This is the moving block of a painting robot's wrist, between two fork cheeks. The datum is where the bend axis (x) meets the tool axis (y).

- The cheeks' pads are 110 mm apart.
- Left: a reducer flange, 80 mm across, seats at x = −23, with eight M3 screws on a 72 mm circle. Peak torque is 33 N m.
- Right: a bearing trunnion, 40 mm pilot, seats at x = +50.
- Front: a cap, 100 x 94 mm, centred at x = 3, bolts on at y = 57.
- A 30 mm bearing cartridge lies parallel to y at x = 33, from y = 17 to 35.5. Mitre gears behind it need inspection.
- A 43 mm gear turns on the y axis, from y = 45 to 55.
- Three paint and air tubes, 4, 6 and 4 mm, enter from behind along y into a 17 mm rotating liner that ends at y = 24.
- Solvent and overspray; gears sealed in.
- 400 a year.

Two crossing axes, a gear train and an open path for tubes make a shape that would waste much of a solid block. It is a sand casting in A356, milled from four sides and drilled from a fifth: the cup's grease port and the cartridge's set screw enter from the top (+z).

The left half is a round cup, 92 mm outside, with 6 mm of wall round the reducer. The right half is a flat cheek that holds the mitre gears and cartridge. Cup and cheek stand 21 to 24 mm apart and join only at the front block, so the tubes enter between them and never meet the gears.

The side faces are milled 106 mm apart, which leaves 2 mm to each pad. Round the cartridge 5 mm of metal remains on the outside, but only 1.2 mm where the trunnion's O-ring groove passes over it. At peak torque each reducer screw takes 33 / 0.036 / 8 = 115 N.

O-ring grooves seal the cap and the trunnion. A circlip groove keeps the cartridge in. A 14 mm hole at the back of the cheek shows the mitre gears and lets grease in.

CAD program (FreeCAD, mm):

```python
"""Wrist body."""

import math
import FreeCAD as App
import Part
from FreeCAD import Vector

EDGE = 0.5  # lead-in chamfer
DRAFT, SPOT_FACE = 1.5, 2
PIN_FIT = 1 / 500
PITCH = {3: 0.5, 4: 0.7, 5: 0.8, 6: 1, 8: 1.25, 10: 1.5, 12: 1.75, 16: 2}
O_GROOVE, O_DEPTH = {1: 1.5, 1.5: 2, 2: 2.5}, 0.8  # an O-ring's groove: width for each cord, depth as a share of it


def polar(radius, angle):
    return radius * math.cos(math.radians(angle)), radius * math.sin(math.radians(angle))


def circle(diameter, count, start=0):
    """Places on a pitch circle."""
    return tuple(polar(diameter / 2, start + 360 * k / count) for k in range(count))


def corners(width, depth):
    return tuple((i * width / 2, j * depth / 2) for i, j in ((1, 1), (-1, 1), (-1, -1), (1, -1)))


def up(z, x=0, y=0):
    return App.Placement(Vector(x, y, z), App.Rotation())


def right(x, y=0, z=0):
    return App.Placement(Vector(x, y, z), App.Rotation(Vector(0, 1, 0), Vector(0, 0, 1), Vector(1, 0, 0), "ZXY"))


def left(x, y=0, z=0):
    return App.Placement(Vector(x, y, z), App.Rotation(Vector(0, 1, 0), Vector(0, 0, -1), Vector(-1, 0, 0), "ZXY"))


def front(y, x=0, z=0):
    return App.Placement(Vector(x, y, z), App.Rotation(Vector(1, 0, 0), Vector(0, 0, -1), Vector(0, 1, 0), "ZXY"))


def rear(y, x=0, z=0):
    return App.Placement(Vector(x, y, z), App.Rotation(Vector(1, 0, 0), Vector(0, 0, 1), Vector(0, -1, 0), "ZXY"))


def tight(pin):
    """The hole that a dowel pin is pressed into."""
    return round(pin * (1 - PIN_FIT), 2)


# Screws: tapped face, places, diameter, length, grip
# Bores: face, then (diameter, depth) of each step from the mouth inward
PILOT = 3
ZERO_KEY = 5
TWIST_DISTANCE = 1 * (25 + 41) / 2
WAVE_17 = ((80, 14), (60, 18), 25)
FORK_PAD = 55
WRIST_SIDE, CUP, CUP_END = 53, 46, -10
WRIST_CHEEK = (14, -34, 25)  # inner face, tail, half height
HEAD, HEAD_X, HEAD_CORNER, HEAD_Y = (100, 94), 3, 14, (38, 57, 94)  # the block that holds axis 6: back, joint and front
BEND_DRIVE = left(WAVE_17[1][1] - FORK_PAD)
WAVE_17_FACE = BEND_DRIVE * up(-WAVE_17[0][1])
WAVE_17_FLANGE = (WAVE_17_FACE, circle(72, 8, 22.5), 3, 20, WAVE_17[0][1])
CUP_BORE = (left(-WRIST_SIDE), (WAVE_17[0][0], 30))
MITRE_BACK = 17
HUB_Z = 35.5
TRUNNION_AT = right(TWIST_DISTANCE + MITRE_BACK)
TRUNNION_PILOT = 40
TRUNNION_BOLTS = (TRUNNION_AT, circle(32, 3, 60), 3, 20, 15)
TRUNNION_BORE = (right(WRIST_SIDE), (TRUNNION_PILOT, PILOT), (26, 33.5))
TRUNNION_RING = (TRUNNION_AT, 37, 1)
CAP_RING = (front(HEAD_Y[1]), 83, 1, (TWIST_DISTANCE, (40.5, 17.3)))
MITRE_SHIM = (22, 30, 0.3)  # DIN 988; one at each end of the cartridge, chosen to set the mesh
CIRCLIP, CIRCLIP_GROOVE = (25.4, 31.4, 1.2), 1.3  # DIN 472 for a 30 bore
CIRCLIP_AT = front(HUB_Z + MITRE_SHIM[2], TWIST_DISTANCE)
CARTRIDGE_BORE = (front(HEAD_Y[1], TWIST_DISTANCE), (MITRE_SHIM[1], HEAD_Y[1] - MITRE_BACK + MITRE_SHIM[2]), (25, HEAD_Y[1] - 4))
CARTRIDGE_SCREW = up(WRIST_CHEEK[2], TWIST_DISTANCE, 26)
TAIL_SEAT, TAIL_COVER = rear(WRIST_CHEEK[1] + SPOT_FACE, 35), (30, 38, 3)
TAIL_BOLTS = (TAIL_SEAT, ((0, 13), (0, -13)), 3, 8, TAIL_COVER[2])
TAIL_HOLE = (14, 24)  # the mitre gears are seen and greased through it
CUP_PORT = up(CUP + 1, -41.5)
CUP_NOTCH = left(-WRIST_SIDE, 0, CUP - 1) * App.Placement(Vector(), App.Rotation(Vector(0, 0, 1), -90))
LINER_SEAL = (17, 23, 3)
TWIST_GEAR_BORE = (front(HEAD_Y[1]), (46, 14), (LINER_SEAL[1], 17), (LINER_SEAL[0] + 2, 36))  # the last step runs on along the cup's back, 3 past the liner's end
CAP_BOLTS = (front(HEAD_Y[1], HEAD_X), corners(80, 74), 4, 35, 28)
CAP_DOWELS, CAP_DOWEL = ((46, 22), (-22, -40)), (4, 10)  # a round pin locates the cap, and a diamond pin clocks it


def holes(face, spots, *steps):
    """Holes square to a face; each step is (diameter, depth)."""
    down = face.Rotation.multVec(Vector(0, 0, -1))
    return [Part.makeCylinder(d / 2, depth, face.multVec(Vector(x, y, 0)), down) for x, y in spots for d, depth in steps]


def bored(face, *steps):
    """A stepped bore; the mouth and each wide step have a lead-in."""
    tools, last, top = holes(face, [(0, 0)], *steps), None, 0
    down = face.Rotation.multVec(Vector(0, 0, -1))
    for d, depth in steps:
        if last is None or last - d > 12:
            tools.append(Part.makeCone(d / 2 + EDGE, d / 2, EDGE, face.multVec(Vector(0, 0, -top)), down))
        last, top = d, depth
    return tools


def tapped(face, spots, d, length, grip):
    """Threads are drawn plain, at their major diameter."""
    thread = length - grip + 2 * PITCH[d]
    return holes(face, spots, (d, thread), (d - PITCH[d], thread + 2 * PITCH[d]))


def slot(length, radii, inset=0):
    """A tapered slot from the origin along +x."""
    angle = math.degrees(math.acos((radii[0] - radii[1]) / length))
    (ax, ay), (bx, by) = (polar(r - inset, angle) for r in radii)
    a, b = Vector(ax, ay, 0), Vector(length + bx, by, 0)
    a_low, b_low = Vector(ax, -ay, 0), Vector(length + bx, -by, 0)
    return Part.Wire([
        Part.Arc(a, Vector(inset - radii[0], 0, 0), a_low).toShape(),
        Part.makeLine(a_low, b_low),
        Part.Arc(b_low, Vector(length + radii[1] - inset, 0, 0), b).toShape(),
        Part.makeLine(b, a),
    ])


def grooved(face, bore, cord, outline=None):
    """An O-ring's groove under a face: round, or laid along the outline of a tapered slot."""
    width, deep = O_GROOVE[cord], O_DEPTH * cord
    sides = []
    for inset in (-width / 2, width / 2):
        line = slot(*outline, inset) if outline else Part.Wire(Part.makeCircle((bore + cord) / 2 - inset))
        sides.append(Part.Face(line).extrude(Vector(0, 0, -deep)))
    return [sides[0].cut(sides[1]).transformed(face.toMatrix())]


def notched(face, length, deep):
    """Half of an axis's zero mark: a slot in a face, from the origin along +x to the rim."""
    key = Part.Face(slot(length, (ZERO_KEY / 2,) * 2)).extrude(Vector(0, 0, -deep))
    return [key.transformed(face.toMatrix())]


def drafted(x, y, width, depth, high, corner=0):
    """A block that tapers both ways from z = 0."""
    outlines = []
    for z in (-high, 0, high):
        inset = abs(z) * math.tan(math.radians(DRAFT))
        x0, y0, x1, y1 = x + inset, y + inset, x + width - inset, y + depth - inset
        if not corner:
            outlines.append(Part.makePolygon([Vector(*p, z) for p in ((x1, y1), (x0, y1), (x0, y0), (x1, y0), (x1, y1))]))
            continue
        r = corner - inset
        arcs = []
        for k, (cx, cy) in enumerate(((x1 - r, y1 - r), (x0 + r, y1 - r), (x0 + r, y0 + r), (x1 - r, y0 + r))):
            arcs.append([Vector(cx, cy, z) + Vector(*polar(r, 90 * k + a), 0) for a in (0, 45, 90)])
        edges = []
        for arc, following in zip(arcs, arcs[1:] + arcs[:1]):
            edges += [Part.Arc(*arc).toShape(), Part.makeLine(arc[2], following[0])]
        outlines.append(Part.Wire(edges))
    return Part.makeLoft(outlines, True, True)


def wrist_skin():
    """As cast: the side and front faces still have their stock."""
    inner, tail, high = WRIST_CHEEK
    width = HEAD[0] + 4
    head = drafted(HEAD_X + 2 - width / 2, HEAD_Y[0] - 1, width, HEAD_Y[1] - HEAD_Y[0] + 4, HEAD[1] / 2)
    head = head.makeFillet(HEAD_CORNER, [e for e in head.Edges if abs(e.CenterOfMass.z) > HEAD[1] / 2 - 1 and e.BoundBox.XLength < 1])
    cheek = drafted(inner, tail, WRIST_SIDE + 3 - inner, HEAD_Y[1] - tail - 2, high, 8)
    cheek = cheek.makeFillet(5, [e for e in cheek.Edges if abs(e.CenterOfMass.z) > high - 1])
    along = Vector(1, 0, 0)
    cup = Part.makeCylinder(CUP, CUP_END - 5 + WRIST_SIDE + 2, Vector(-WRIST_SIDE - 2, 0, 0), along)
    cup = cup.fuse(Part.makeCone(CUP, CUP - 5, 5, Vector(CUP_END - 5, 0, 0), along))
    cup = cup.fuse(Part.makeCone(CUP - 5, 0, 3, Vector(CUP_END, 0, 0), along)).removeSplitter()
    return head.fuse(cheek).fuse(cup).removeSplitter()


body = wrist_skin().common(Part.makeBox(2 * WRIST_SIDE, 100 + HEAD_Y[1], 200, Vector(-WRIST_SIDE, -100, -100)))

tools = []
for bore in (CUP_BORE, TRUNNION_BORE, CARTRIDGE_BORE, TWIST_GEAR_BORE):
    tools += bored(*bore)
tools += grooved(*CAP_RING)
tools += grooved(*TRUNNION_RING)
tools.append(Part.makeCylinder(CIRCLIP[1] / 2, CIRCLIP_GROOVE, CIRCLIP_AT.Base, Vector(0, 1, 0)))
tools.append(Part.makeBox(2 * TAIL_COVER[0], 3, 2 * TAIL_COVER[1], TAIL_SEAT.Base - Vector(TAIL_COVER[0], 3, TAIL_COVER[1])))
tools += holes(TAIL_SEAT, [(0, 0)], TAIL_HOLE)
for bolts in (WAVE_17_FLANGE, TRUNNION_BOLTS, CAP_BOLTS, TAIL_BOLTS):
    tools += tapped(*bolts)
tools += holes(WAVE_17_FACE, [polar(36, 90)], (tight(3), 4))
tools += holes(TRUNNION_AT, [polar(16, 120)], (tight(3), 4))
tools += holes(CUP_PORT, [(0, 0)], (6, 9))
tools += notched(CUP_NOTCH, 6, 4)
tools += holes(CARTRIDGE_SCREW, [(0, 0)], (5, 12))
tools += holes(front(HEAD_Y[1]), CAP_DOWELS, (tight(CAP_DOWEL[0]), CAP_DOWEL[1] / 2 + 1))

for tool in tools:
    body = body.cut(tool)

result = body.removeSplitter()
Part.show(result)
```
